- The hinge base for a swinging calf guide, in the open end of a pedal tube.
- Tube: 25 × 25 × 2 mm aluminium. An M4 screw comes through one wall, 25 mm inside its end: the lower wall on the left pedal, the wall toward the toes on the right one.
- The guide's flat, 17 mm thick, turns on the block's outer face.
- Pivot: a shoulder 10 mm across and 25 mm long, then 15 mm of M8 thread. Rod and washers take 19.7 mm of the shoulder.
- Stop: a 4 mm pin in the guide, 8.7 mm from the pivot, stands out 4 mm. It must travel from 35° to 235°, measured from the heel direction over the top.
- Load: 30 N along the pivot's axis, 215 mm up the guide, or 6.5 Nm.
- The pivot is removed and refitted by hand.
- Both pedals have one: 600 a year.

An M8 thread that is undone by hand for years wants steel, and a square plug with a curved slot wants milling. Free-cutting steel bar, blackened, suits both.

- **Plug:** 20.8 mm square, 0.1 mm free on each side in the tube, and 30 mm deep. It takes the M4 thread 25 mm in. The thread goes right across, because the right pedal has the same block, a quarter turn round so that its slot mirrors the left one's, and there the screw comes from the other side.
- **Head:** 24.6 mm square and 6 mm thick. It covers the tube's end and gives the guide a broad face to turn on.
- **Pivot seat:** 10 mm across and 5.3 mm deep, the rest of the 25 mm shoulder. The shoulder beds in it, so the 6.5 Nm doesn't fall on the thread alone.
- **Stop slot:** 4.6 mm wide and 4.5 mm deep, on the 8.7 mm radius. Its ends are laid out for the 4 mm pin, so the guide turns exactly 200°. It leaves 1.4 mm of steel to the seat and 1.3 mm to the head's sides.

The part in build123d (millimetres):

```python
"""Rod block. The calf rod's hinge: a wave washer presses the rod on its face, and the slot's end keeps a fallen rod off the floor.

z = 0 is the outer face, 6 mm outside the tube's end. On the left pedal X points to the heel and Y up; on the right one X points down and Y to the toes.
"""

import math
from collections import namedtuple
from build123d import *

DOWEL_D = 4
PEDAL_TUBE = 25
PEDAL_WALL = 2
PEDAL_TUBE_R = 3
PEDAL_FLANGE = 6
PEDAL_END_Y = 267
ROD_PIVOT = (10, 25)
PIVOT_THREAD = (8, 15)
ROD_BLOCK_LENGTH, ROD_BLOCK_SCREW_Z = 30, -25
ROD_FLATS = 17
ROD_PIN_R = 8.7
ROD_SLOT = 4.6
ROD_SLOT_DEPTH = 4.5
ROD_WASHER_T = 2
ROD_WAVE_GAP = 0.7
ROD_SWING = (35, 235)  # from the sole's heel, over its top
ROD_FACE_Y = PEDAL_END_Y + PEDAL_FLANGE
ROD_HEAD_Y = ROD_FACE_Y + ROD_FLATS + ROD_WASHER_T + ROD_WAVE_GAP
COARSE = {2.5: 0.45, 3: 0.5, 4: 0.7, 5: 0.8, 6: 1, 8: 1.25, 10: 1.5}
Y = Vector(0, 1, 0)
Z = Vector(0, 0, 1)
UP = (Align.CENTER, Align.CENTER, Align.MIN)


def tan(angle):
    return math.tan(math.radians(angle))


def facing(at, z, x=None):
    return Plane(origin=at, z_dir=z, x_dir=x).location


def rounded(width, height, radius, at=(0, 0)):
    with BuildSketch() as rectangle:
        with Locations(at):
            RectangleRounded(width, height, radius)
    return rectangle.sketch


def pin_slot(r, width, pin_d, turn):
    """The curved slot in which a pin goes from turn[0] to turn[1]."""
    short = math.degrees((width - pin_d) / 2 / r)
    with BuildSketch() as slot:
        SlotArc(Edge.make_circle(r, start_angle=turn[0] + short, end_angle=turn[1] - short), width)
    return slot.sketch


Bore = namedtuple("Bore", "at along d depth kind sink pitch", defaults=("drilled", 0, 0))


def pitch_of(bore):
    return bore.pitch or COARSE[bore.d]


def drill(bores):
    """Cuts the holes in the piece that is being built."""
    for bore in bores:
        with Locations(facing(bore.at, bore.along)):
            Cylinder(bore.d / 2, bore.depth, align=UP, mode=Mode.SUBTRACT)
            if bore.sink:
                Cone(bore.sink / 2, 0, bore.sink / 2, align=UP, mode=Mode.SUBTRACT)
            if bore.kind in ("pointed", "blind"):
                pitch = pitch_of(bore) if bore.kind == "blind" else 0
                core, deep = (bore.d - pitch) / 2, bore.depth + 3 * pitch
                Cylinder(core, deep, align=UP, mode=Mode.SUBTRACT)
                with Locations((0, 0, deep)):
                    Cone(core, 0, core / tan(59), align=UP, mode=Mode.SUBTRACT)


PEDAL_BUSH_HEAD, PEDAL_BUSH_BODY = PEDAL_TUBE - 0.4, PEDAL_TUBE - 2 * PEDAL_WALL - 0.2
PIVOT_SINK = ROD_PIVOT[1] - (ROD_HEAD_Y - ROD_FACE_Y)
ROD_BLOCK_SEAT = Bore((0, 0, 0), -Z, ROD_PIVOT[0], PIVOT_SINK, "flat")
ROD_BLOCK_BORES = [Bore((0, 0, -PIVOT_SINK), -Z, PIVOT_THREAD[0], PIVOT_THREAD[1] + 2, "blind"), Bore((0, -PEDAL_BUSH_BODY / 2, ROD_BLOCK_SCREW_Z - PEDAL_FLANGE), Y, 4, PEDAL_BUSH_BODY, "tapped")]


def rod_slot():
    return pin_slot(ROD_PIN_R, ROD_SLOT, DOWEL_D, ROD_SWING)


with BuildPart() as piece:
    extrude(rounded(PEDAL_BUSH_HEAD, PEDAL_BUSH_HEAD, PEDAL_TUBE_R), -PEDAL_FLANGE)
    extrude(rounded(PEDAL_BUSH_BODY, PEDAL_BUSH_BODY, PEDAL_TUBE_R), -PEDAL_FLANGE - ROD_BLOCK_LENGTH)
    # The slot and the holes
    extrude(rod_slot(), ROD_SLOT_DEPTH, dir=-Z, mode=Mode.SUBTRACT)
    drill([ROD_BLOCK_SEAT, *ROD_BLOCK_BORES])

result = piece.part
```
